The robot's head is a thin ball, 120.5 mm in radius inside, with a loudspeaker in each ear. It needs a frame inside to carry it on the neck. We build 200 a year.

Origin: the middle of the neck's top plate, on its upper face. The ball's centre is 75 above.
- The neck plate is 64 x 36 mm, with two M5 threads 46 apart, left and right.
- A bracket for the face's lights, 2 mm thick, stands on your part and shares these two screws.
- To the left and right, an ear block with a flat back, 88 from the middle, carries shell and ear. Each block is held from inside by two 2.9 mm tapping screws, 33 above and 33 below the ball's centre.
- A speaker lead passes to each ear at the height of the ball's centre, in a grommet for a 12 mm hole.

The head's shells, ears and blocks weigh less than 1 kg. Allow for a guest pushing sideways at the ball's centre with 50 N.

Two ear blocks and a neck plate are joined most simply by a U. I laser cut a strip of 2 mm 5052-H32 and bend it twice. This alloy bends without cracking and needs no coating in here.

The legs' outer faces are 88 mm from the middle, where the blocks' backs lie, and they end 116 mm up, 8 mm above the upper screws. The strip is 36 mm wide, like the neck plate. Its lower corners then lie at most 117 mm from the ball's centre, so they clear the shell by 3.5 mm.

A sideways push of 50 N is shared by the two legs: 25 N x 75 mm = 1.9 N m. At the foot's screw holes 30.5 mm of width remains, and the stress is about 92 MPa, against a yield of some 160 MPa.

The foot has two 5.5 mm holes. Each leg has two 3.4 mm holes for the tapping screws and a 12 mm hole between them for the lead's grommet.

CAD program (FreeCAD, mm):

```python
"""Head yoke."""

import FreeCAD as App
import Part
from FreeCAD import Vector

HEAD_Z = 1375
SMALL_PORT = 12
CLEAR = {3: 3.4, 4: 4.5, 5: 5.5, 6: 6.6, 8: 9, 10: 11}
BRACKET_T = 2
YOKE_Z, YOKE_X, YOKE_SCREWS, BLOCK_SCREWS = 1300, 88, 46, 66
WIDTH = 36


def rounded_block(half, bottom, top, radius):
    """A block across the yoke's width, with its two lower long edges rounded."""
    block = Part.makeBox(2 * half, WIDTH, top - bottom, Vector(-half, -WIDTH / 2, bottom))
    edges = [e for e in block.Edges
             if abs(e.CenterOfMass.y) < 1e-6 and abs(e.CenterOfMass.z - bottom) < 1e-6]
    return block.makeFillet(radius, edges)


high = HEAD_Z - YOKE_Z
x = YOKE_X - BRACKET_T
outside = rounded_block(YOKE_X, 0, high + 41, 2 * BRACKET_T)
inside = rounded_block(x, BRACKET_T, high + 51, BRACKET_T)
yoke = outside.cut(inside)

holes = []
for sx in (-YOKE_SCREWS / 2, YOKE_SCREWS / 2):
    holes.append(Part.makeCylinder(CLEAR[5] / 2, BRACKET_T + 2, Vector(sx, 0, -1)))

start, length = -YOKE_X - 1, 2 * YOKE_X + 2
holes.append(Part.makeCylinder(SMALL_PORT / 2, length, Vector(start, 0, high), Vector(1, 0, 0)))  # speaker leads
for dz in (-BLOCK_SCREWS / 2, BLOCK_SCREWS / 2):
    holes.append(Part.makeCylinder(CLEAR[3] / 2, length, Vector(start, 0, high + dz), Vector(1, 0, 0)))

result = yoke.cut(holes).removeSplitter()
Part.show(result)
```
